Please design the front shell of a robot's head, white, with room for a smoked face. Datum: the neck's axis at the head bracket's base; sizes in mm.

The bracket's upright stands 114 ahead, with M3 threads 28 up and 59 to each side. Two spacers from the rear shell end there too, 84 up and 38 to each side, and take M3 screws. The rear shell meets this one 36 ahead of the axis at the bottom, 66 below the datum, and 8 ahead from 50 up; a tongue on it, 1 thick, reaches 3 across the joint. The head is 190 wide at 50 up, reaches 161 ahead and ends 150 up.

A visor of 2 and a mask of 1.5 thickness are bonded in flush, about 145 x 166, from 54 below to 111 up. Lamps behind them need a clear field 100 square, centred 12 up. A neck collar 75 across comes through below. A visitor may push the forehead with 100 N. 600 a year.

A domed, painted shell at this volume is injection moulded, in ABS with 2.5 mm walls. It parts along the joint with the rear shell, so the mould opens straight forward.

Visor and mask with their bond lines add up to 3.7 mm, so the face is a recess of that depth. Its floor is 2 mm thick and has a 100 mm square window with rounded corners for the lamps. The rim of floor that remains carries the bond.

Four sunk bosses run back to the bracket's upright. Two take the screws into its threads, two those into the spacers that tie the shells together. All four open in the recess, so the mask hides every head. They also carry a push on the forehead straight to the metal.

Inside the edge runs a rebate for the rear shell's tongue, which lines up the skins and keeps the lamps' light in. The throat is 80 mm across and clears the collar by 2.5 mm all round as the head turns.

CAD program (CadQuery, mm):

```python
"""Head front. It faces -y, with z up; the brief's datum, the neck's axis at the head bracket's base, lies at (0, 56, 1350)."""

import math
import cadquery as cq

WALL = 2.5
SEAM = 0.4
TAPE = 0.1
DRAFT = 1.0
SCREW, CLEAR = 3, 3.4  # clearance holes
LAP, REBATE = 3, 1.1  # lapped seams: their reach; the rebate, under the skin
AXIS_Y = 56
THROAT_D = 80
HEAD = [(1284, 76, -93, 104, (2.8, 2.3), 20), (1352, 88, -102, 133, (2.9, 2.4), 38),
        (1400, 95, -105, 152, (3.0, 2.5), 48), (1500, 93, -98, 156, (3.0, 2.5), 48)]
HEAD_ENDS = dict(start=36, end=66)
VISOR = [(0, 1463), (34, 1460), (58, 1447), (70, 1420), (73, 1385), (70, 1345), (60, 1316), (38, 1299), (0, 1295)]
VISOR_APEX = (0, 90, 1380)  # its edge leans toward this point, so that it has no feather
VISOR_LAND = 1.0  # off the top of visor, mask and recess: a flat through the visor's whole wall takes the gate, inside the seam
VISOR_T, MASK_T, FACE_WINDOW = 2.0, 1.5, (100, 100, 1362)
FACE_Y = -58
FACE_SCREWS = [(s * 59, 1378) for s in (1, -1)]
TIE_SCREWS = [(s * 38, 1434) for s in (1, -1)]
UP = (0, 0, 1)
FRONT = (0, -1, 0)
UPRIGHT = cq.Plane((0, 0, 0), UP, FRONT)


def sin(degrees):
    return math.sin(math.radians(degrees))


def cos(degrees):
    return math.cos(math.radians(degrees))


def tan(degrees):
    return math.tan(math.radians(degrees))


def lengths(points):
    """How far along the line through points each of them lies."""
    run = [0.0]
    for a, b in zip(points, points[1:]):
        run.append(run[-1] + math.dist(a, b))
    return run


def section(x, y0, y1, z0, z1, n, mid, slope):
    """The outline across X at x: y0 to y1 wide at height mid, z0 to z1 high. n: 2 an ellipse, 3 full; (above, below). Both halves lean in from mid by slope."""
    y, half, edges = (y0 + y1) / 2, (y1 - y0) / 2, []
    for high, power in zip((z1 - mid, z0 - mid), n):
        lean = min(slope * abs(high), 0.6 * half)
        turns = [k * math.pi / 400 for k in range(401)]
        rise = [abs(math.sin(t)) ** (2 / power) if 0 < k < 400 else 0 for k, t in enumerate(turns)]
        fine = [(y + (half - lean * r) * math.copysign(abs(math.cos(t)) ** (2 / power), math.cos(t)), mid + high * r) for t, r in zip(turns, rise)]
        run = lengths(fine)
        points, i = [fine[0]], 0
        for k in range(1, 12):
            s = run[-1] * k / 12
            while run[i + 1] <= s:
                i += 1
            points.append([a + (b - a) * (s - run[i]) / (run[i + 1] - run[i]) for a, b in zip(fine[i], fine[i + 1])])
        points.append(fine[-1])
        ways = [cq.Vector(0, -lean, way * high).normalized() * (run[-1] / 12) for way in (1, -1)]
        edges.append(cq.Edge.makeSpline([cq.Vector(x, *p) for p in points], tangents=ways, parameters=list(range(13)), scale=False))
    return cq.Wire.assembleEdges(edges)


def domed(row, depth):
    """Rows that close an end over depth."""
    x, y0, y1, z0, z1, n, mid = row
    return [(x + depth * (1 - math.sqrt(1 - f * f)), y0 * f, y1 * f, mid + (z0 - mid) * f, mid + (z1 - mid) * f, n, mid) for f in (0.12, 0.2, 0.3, 0.4, 0.5, 0.6, 0.7, 0.8, 0.87, 0.93, 0.97, 0.99, 1)]


def even(rows):
    """Rows at even steps, on curves that pass through the given ones and never overshoot them."""
    flat = [(*r[:5], *r[5], r[6]) for r in rows]
    steps = [math.hypot(b[0] - a[0], max(abs(v - u) for u, v in zip(a[1:5], b[1:5]))) for a, b in zip(flat, flat[1:])]
    rates = [[(v - u) / h for u, v in zip(a, b)] for a, b, h in zip(flat, flat[1:], steps)]
    slopes = [rates[0], *([2 * p * q / (p + q) if p * q > 0 else 0 for p, q in zip(a, b)] for a, b in zip(rates, rates[1:])), rates[-1]]
    out, count = [], min(max(round(sum(steps) / 15), 8), 28)
    for i in range(count):
        s, k = i * sum(steps) / (count - 1), 0
        while k < len(steps) - 1 and s > steps[k]:
            s, k = s - steps[k], k + 1
        t, h = s / steps[k], steps[k]
        r = [(1 + 2 * t) * (1 - t) ** 2 * a + t * (1 - t) ** 2 * h * p + t * t * (3 - 2 * t) * b + t * t * (t - 1) * h * q for a, b, p, q in zip(flat[k], flat[k + 1], slopes[k], slopes[k + 1])]
        out.append((*r[:5], (r[5], r[6]), r[7]))
    return out


def laid(rows, depth=0.0, start=None, end=None):
    """Even rows, sunk by depth under the skin; start and end: the depths of the domes that close them."""
    rows = [(x, -half, half, z0, z1, n, mid) for x, half, z0, z1, n, mid in rows]
    if start:
        rows = domed(rows[0], start) + rows[1:]
    if end:
        rows = rows[:-1] + domed(rows[-1], -end)[::-1]
    rows, out = even(rows), []
    for k, row in enumerate(rows):
        a, b = rows[max(k - 1, 0)], rows[min(k + 1, len(rows) - 1)]
        leans = [math.atan2((b[i] - a[i]) * way, b[0] - a[0]) for i, way in ((2, 1), (3, -1), (4, 1))]
        shift = depth * sum(map(math.sin, (leans[0], *leans))) / 4
        half, low, high = ((depth - shift * math.sin(lean)) / math.cos(lean) for lean in leans)
        out.append((row[0] + shift, row[1] + half, row[2] - half, row[3] + low, row[4] - high, *row[5:]))
    return out


def standing(rows):
    return [(z, half, -rear, -front, n, -seam) for z, half, front, rear, n, seam in rows]


def head_body(depth=0.0, draft=1.5):
    """The head as a smooth solid; with depth, what lies so far under its skin."""
    skin = laid(standing(HEAD), **HEAD_ENDS)
    near = [(skin[max(k - 1, 0)], skin[min(k + 1, len(skin) - 1)]) for k in range(len(skin))]
    steep = [min(math.hypot(1, (b[2] - a[2]) / (b[0] - a[0])), 4) for a, b in near]
    rows = laid(standing(HEAD), depth, **HEAD_ENDS)
    wires = [section(*r, tan(draft) * s).moved(cq.Location(UPRIGHT)) for r, s in zip(rows, steep)]
    return cq.Workplane(obj=cq.Solid.makeLoft(wires))


def side_of(way, gap=SEAM):
    """All that lies on one side of the head's seam, moved forward by gap; way: -1 the front, 1 the rear."""
    line = [(-r[6] - gap, r[0]) for r in laid(standing(HEAD), **HEAD_ENDS)]
    (ay, az), (by, bz) = line[0], line[-1]
    return (
        cq.Workplane("YZ")
        .moveTo(ay, az)
        .spline(line[1:], includeCurrent=True)
        .lineTo(by, bz + 100)
        .lineTo(by + way * 500, bz + 100)
        .lineTo(ay + way * 500, az - 100)
        .lineTo(ay, az - 100)
        .close()
        .extrude(400, both=True)
    )


def both(points):
    """Half an outline and its mirror image."""
    return [*points, *((-a, b) for a, b in points[-2:0:-1])]


def grown(points, grow):
    """The points of a smooth closed outline, moved out by grow."""
    turn = math.copysign(1, sum(a[0] * b[1] - a[1] * b[0] for a, b in zip(points, points[1:] + points[:1])))
    line = cq.Edge.makeSpline([cq.Vector(*p) for p in points], periodic=True)
    moved = [cq.Vector(*p) + line.tangentAt(u, mode="parameter").cross(cq.Vector(*UP)) * (grow * turn) for p, u in zip(points, lengths(points))]
    return [(p.x, p.y) for p in moved]


head = head_body()


def head_rebate():
    """The rebate in the front shell for the tongue on the rear shell."""
    seam = head.edges(">X").val()
    points = sorted(((p.x, p.z) for p in (seam.positionAt(k / 60) for k in range(61))), key=lambda p: p[1])
    outline = both([(0, points[0][1]), *points[1:-1], (0, points[-1][1])])
    under = (
        cq.Workplane("XZ", origin=(0, AXIS_Y + 10, 0))
        .spline(grown(outline, -REBATE), periodic=True, makeWire=True)
        .extrude(AXIS_Y + 110)
    )
    return under.intersect(side_of(1, LAP + SEAM))


def visor_rim():
    """Where the visor's outline, seen from the front, meets the skin."""
    rim = []
    for x, z in both(VISOR):
        ray = cq.Edge.makeLine(cq.Vector(x, 0, z), cq.Vector(x, -200, z))
        rim.append((x, min(v.Y for v in ray.intersect(head.val()).Vertices()), z))
    return rim


def visor_patch(grow=0.0):
    _, apex_y, apex_z = VISOR_APEX
    rim = visor_rim()
    near, far = -25, -115
    ends = []
    for y in (near, far):
        scaled = [(x, z, (y - apex_y) / (rim_y - apex_y)) for x, rim_y, z in rim]
        ends.append(grown([(x * t, apex_z + (z - apex_z) * t) for x, z, t in scaled], grow))
    patch = (
        cq.Workplane("XZ", origin=(0, near, 0))
        .spline(ends[0], periodic=True, makeWire=True)
        .workplane(offset=near - far)
        .spline(ends[1], periodic=True, makeWire=True)
        .loft(ruled=True)
    )
    land = (
        cq.Workplane(cq.Plane(rim[0], (1, 0, 0), (0, sin(DRAFT), cos(DRAFT))))
        .workplane(offset=grow - VISOR_LAND)
        .rect(600, 600)
        .extrude(200)
    )
    return patch.cut(land)


def posts(start, d, length, draft=0.0):
    """Round posts at the screws, from start in front of their seats, which widen by their draft."""
    return (
        cq.Workplane("XZ", origin=(0, FACE_Y - start, 0))
        .pushPoints(FACE_SCREWS + TIE_SCREWS)
        .circle(d / 2)
        .extrude(length, taper=-draft)
    )


FACE_FLOOR = VISOR_T + MASK_T + 2 * TAPE
BORE = 2 * SCREW + 1.5

face_window = (
    cq.Workplane("XZ", origin=(0, -60, FACE_WINDOW[2]))
    .placeSketch(cq.Sketch().rect(*FACE_WINDOW[:2]).vertices().fillet(20))
    .extrude(55, taper=-DRAFT)
)

skin = (
    head
    .cut(visor_patch(-0.5).cut(head_body(FACE_FLOOR)))
    .cut(face_window)
    .cut(posts(WALL, BORE, 60, 0.6))
    .cut(posts(-1, CLEAR, WALL + 2))
)

throat = cq.Workplane("XY", origin=(0, AXIS_Y, HEAD[0][0] - 10)).circle(THROAT_D / 2).extrude(30)
room = (
    head_body(WALL)
    .cut(visor_patch(1).cut(head_body(FACE_FLOOR + 2)))
    .union(throat)
    .union(head_rebate())
    .cut(posts(0, BORE + 3.6, 60, 0.6))
)

result = skin.intersect(side_of(-1)).cut(room)
```
